We need a piece to close the idle end of a linear module and carry the far bearing of its ball screw. Take the rail's end face, the bed and the middle as datums.

The bearing is 5 × 13 × 4, on an axis 18.5 above the bed, and lies 2 to 6 mm outside the rail's end. It must be free to slide as the screw warms. The screw is 8 mm across up to the bearing. The rail offers four M3 threads at ±22, heights 4.5 and 10.5, and two 3 mm dowels at ±13, height 3.5, standing out 4 mm.

Two push-in bumpers with soft 4 mm stems, 4 long, sit at ±14.5, height 17.4, and may take a 2.5 J crash. A 6 mm grease nozzle must pass at −10, height 23.7. A cover rests at height 37, held by M2.5 screws at ±24, 5 mm outside the rail's end. Only the rail may touch the bed. Make 900 a year.

Everything here is a hole in a plate, and the bearing's place relative to the dowels matters most. So it is milled from 6061-T6 flat bar and anodised. It is 9 mm thick and 55 wide, and runs from 0.5 mm over the bed up to the cover at 37.

The bearing seat is 13 H7 and 7.5 mm deep from outside. The 1.5 mm lip behind it has a 9 mm hole for the screw and leaves the bearing 0.5 mm to move inward. The dowel holes are reamed to 3.02 mm for a slip fit.

At the lower corners the plate is thinned to 5 mm, so the M3 heads, 3 mm high, stay inside its outline. Bumper holes of 3.6 mm squeeze the 4 mm stems by a tenth. The grease hole is 7 mm. It leaves about 1.3 mm of wall to the bearing seat, which is the thinnest place in the plate.

CAD program (build123d, mm):

```python
"""End plate."""

import math
from build123d import *

AXIS_Z = 18.5
LEAD_IN = 0.3
SIDES = (-1, 1)
PITCH = {2: 0.4, 2.5: 0.45, 3: 0.5, 4: 0.7}
CLEAR = {2: 2.4, 2.5: 2.9, 3: 3.4, 4: 4.5}
RAIL_L = 300
END_SCREW_Y = 22
END_SCREW_Z = (4.5, 10.5)
PIN_Y = 13
PIN_Z = 3.5
PIN_HOLE_D, PIN_HOLE_DEPTH, REAM_RUN_OUT = 3.02, 5, 1  # for the rail's dowels, reamed to a slip fit
SCREW_WAY_D = 9
PORT_Y = 10
PORT_Z = 23.7
IDLE_BEARING = (5, 13, 4)
WALL_W, WALL_BOTTOM, WALL_TOP = 55, 0.5, 37
PLATE_T = 9
IDLE_SEAT_DEPTH = 7.5
FOOT_T, NOTCH_Z, NOTCH_Y, NOTCH_R = 5, 16, 17.5, 3.5  # notches for the heads of the rail screws
GREASE_HOLE_D = 7  # for a grease gun's straight nozzle of up to 6
BUMPER_Y = 14.5
BUMPER_Z = 17.4
BUMPER_HOLE_D = 3.6
BUMPER_HOLE_DEPTH = 5
STEP_L = 7
COVER_END, COVER_INSET = RAIL_L + STEP_L - 0.2, 4  # its holes lie alike at both ends, so it fits either way round
COVER_SCREW_X, COVER_SCREW_Y = (COVER_INSET - PLATE_T, COVER_END - COVER_INSET), 24
COVER_TAP = 7
END_SCREWS = [(s * END_SCREW_Y, z) for z in END_SCREW_Z for s in SIDES]
PINS = [(s * PIN_Y, PIN_Z) for s in SIDES]
BUMPERS = [(s * BUMPER_Y, BUMPER_Z) for s in SIDES]
COVER_SCREWS = [(x, s * COVER_SCREW_Y) for x in COVER_SCREW_X for s in SIDES]
HIGH = (Align.CENTER, Align.CENTER, Align.MAX)


def on_face(x, way, spots):
    """Places (y, z) on a face across the module at x, which looks along way."""
    return [Location(Plane((x, y, z), x_dir=(0, way, 0), z_dir=(way, 0, 0))) for y, z in spots]


def on_top(z, spots):
    return [Location((x, y, z)) for x, y in spots]


def drill_depth(size, depth):
    """How deep the tap drill's full diameter goes under a thread of that depth."""
    return depth + 2.5 * PITCH[size]


def drilled(*steps):
    """A blind hole under z = 0 from steps of (diameter, depth), ending in the drill's point."""
    outline, top = [(0, 0)], 0
    for d, depth in steps:
        outline += [(d / 2, -top), (d / 2, -depth)]
        top = depth
    with BuildPart() as hole:
        with BuildSketch(Plane.XZ):
            Polygon(*outline, (0, -top - steps[-1][0] / 2 * math.tan(math.radians(20))), align=None)
        revolve(axis=Axis.Z)
    return hole.part


def tapped(size, depth):
    return drilled((size, depth), (size - PITCH[size], drill_depth(size, depth)))


def ream_drill(d):
    """The stock drill that goes before a reamer."""
    return round(d - 0.1, 1)


def wall_holes(x, way):
    """Blind holes in the face on the rail, for the rail's dowels and the bumpers."""
    with BuildPart() as holes:
        with Locations(*on_face(x, way, PINS)):
            add(drilled((PIN_HOLE_D, PIN_HOLE_DEPTH), (ream_drill(PIN_HOLE_D), PIN_HOLE_DEPTH + REAM_RUN_OUT)))
            Cone(PIN_HOLE_D / 2 - LEAD_IN, PIN_HOLE_D / 2 + LEAD_IN, 2 * LEAD_IN, align=HIGH)
        with Locations(*on_face(x, way, BUMPERS)):
            add(drilled((BUMPER_HOLE_D, BUMPER_HOLE_DEPTH)))
    return holes.part


with BuildPart() as plate:
    with Locations((0, 0, WALL_BOTTOM)):
        Box(PLATE_T, WALL_W, WALL_TOP - WALL_BOTTOM, align=(Align.MAX, Align.CENTER, Align.MIN))
    with BuildSketch(Plane.YZ.offset(-FOOT_T)):
        with Locations(*[(s * WALL_W / 2, 0) for s in SIDES]):
            RectangleRounded(WALL_W - 2 * NOTCH_Y, 2 * NOTCH_Z, NOTCH_R)
    extrude(amount=-PLATE_T, mode=Mode.SUBTRACT)
    with Locations(*on_face(-PLATE_T, -1, [(0, AXIS_Z)])):  # the idle bearing floats in this H7 bore
        CounterSinkHole(IDLE_BEARING[1] / 2, IDLE_BEARING[1] / 2 + LEAD_IN, IDLE_SEAT_DEPTH, 90)
        Hole(SCREW_WAY_D / 2)
    with Locations(*on_face(0, 1, END_SCREWS)):
        Hole(CLEAR[3] / 2)
    with Locations(*on_face(0, 1, [(-PORT_Y, PORT_Z)])):  # a grease gun reaches the nipple through it
        Hole(GREASE_HOLE_D / 2)
    add(wall_holes(0, 1), mode=Mode.SUBTRACT)
    with Locations(*on_top(WALL_TOP, COVER_SCREWS[:2])):
        add(tapped(2.5, COVER_TAP), mode=Mode.SUBTRACT)

result = plate.part
```
